- Joins a track's sprocket disc to its drive shaft.
- Datum: the disc's middle plane, outboard positive.
- The disc is 20 mm thick, with a 60.2 mm bore and five 11 mm holes at 44 mm radius. M10 × 30 cap screws go in from outboard.
- Shaft: 35 mm, with a 10 × 8 mm key that is sunk 5 mm and lies from −19 to 37 mm. A dimple at 24 mm, 90° from the key, is meant for an M8 set screw. A second M8 screw holds the key down.
- Inboard a bearing ends at −29 mm. Outboard the frame plate is at 94 mm.
- Peak torque 260 N m, both ways.
- The disc wears and is changed in the field; the hub stays.
- Mud. 160 a year.

The disc gets changed and the hub doesn't, so the threads belong in the hub and the screw heads face outboard, where a fitter can reach them. A 110 mm flange stands behind the disc. It is 12 mm thick, and an M10 × 30 screw reaches 10 mm into it. At 260 N m each of the five screws has to hold 1.2 kN by friction, which is little for M10.

The disc centres on a 60 mm boss, which runs on to 36 mm. That covers the key's full working length: 14.9 kN on 46 × 3 mm gives 108 MPa, fine for C45. It also leaves room for two M8 threads at 24 mm, clear of the disc. Above the keyway the wall is still 9 mm, enough thread for the screw that presses on the key.

The hub is turned and bored, the keyway broached right through, and the holes drilled in a jig. Bore, flange and boss have 1 mm lead-ins.

The model, in build123d:

```python
"""Sprocket hub."""

import math
from build123d import *

WHEEL_PLATE = 20
PRESS = 0.01
LEAD_IN = 1
HUB_FLANGE_D, HUB_FLANGE_T, HUB_D, HUB_END, WHEEL_BOLT_R, WHEEL_BOLTS = 110, 12, 60, 36, 44, 5
HUB_START, HUB_SCREW_Z = -WHEEL_PLATE / 2 - HUB_FLANGE_T, 24
WHEEL_BOLT_ANGLE = 180 / WHEEL_BOLTS
SHAFT_D = 35
HUB_KEY = (10, 8, 56)
HUB_KEY_DEPTH = 5
HUB_KEYWAY_TOP = SHAFT_D / 2 + HUB_KEY[1] - HUB_KEY_DEPTH + 0.3
UP = (Align.CENTER, Align.CENTER, Align.MIN)
CUT = Mode.SUBTRACT


def place(x, y, z, z_dir=(0, 0, 1), x_dir=None):
    """Where a piece stands, and the way that its own Z and X point."""
    return Plane((x, y, z), x_dir or ((0, 1, 0) if z_dir[0] else (1, 0, 0)), z_dir).location


def around(radius, count, start=0):
    return [(radius * math.cos(t), radius * math.sin(t)) for t in (math.radians(start + 360 * k / count) for k in range(count))]


WHEEL_BOLT_HOLES = around(WHEEL_BOLT_R, WHEEL_BOLTS, WHEEL_BOLT_ANGLE)


def turned(*section):
    """A round body about Z from its half section, corner by corner as (radius, z)."""
    with BuildPart() as part:
        with BuildSketch(Plane.XZ):
            Polygon(*section, align=None)
        revolve(axis=Axis.Z)
    return part.part


def ring(bore, outside, width, z=0):
    return turned((bore / 2, z), (outside / 2, z), (outside / 2, z + width), (bore / 2, z + width))


def rod(d, z0, z1):
    return ring(0, d, z1 - z0, z0)


def hub_flange(boss):
    """Half section of the flange that a wheel disc is bolted to."""
    r, face = HUB_FLANGE_D / 2, -WHEEL_PLATE / 2
    return [(r - LEAD_IN, HUB_START), (r, HUB_START + LEAD_IN), (r, face - LEAD_IN), (r - LEAD_IN, face), (boss / 2, face)]


r, bore = HUB_D / 2, SHAFT_D / 2 + 2 * PRESS
with BuildPart() as part:
    add(turned((bore, HUB_START + LEAD_IN), (bore + LEAD_IN, HUB_START), *hub_flange(HUB_D), (r, HUB_END - LEAD_IN), (r - LEAD_IN, HUB_END), (bore + LEAD_IN, HUB_END), (bore, HUB_END - LEAD_IN)))
    with BuildSketch(Plane.XY.offset(HUB_START)):
        Rectangle(HUB_KEYWAY_TOP, HUB_KEY[0] + 2 * PRESS, align=(Align.MIN, Align.CENTER))
    extrude(amount=HUB_END - HUB_START, mode=CUT)
    with Locations(*WHEEL_BOLT_HOLES):
        add(rod(10, HUB_START, 0), mode=CUT)
    with Locations(place(0, 0, HUB_SCREW_Z, (1, 0, 0)), place(0, 0, HUB_SCREW_Z, (0, 1, 0))):
        Cylinder(8 / 2, HUB_D, align=UP, mode=CUT)

result = part.part
```
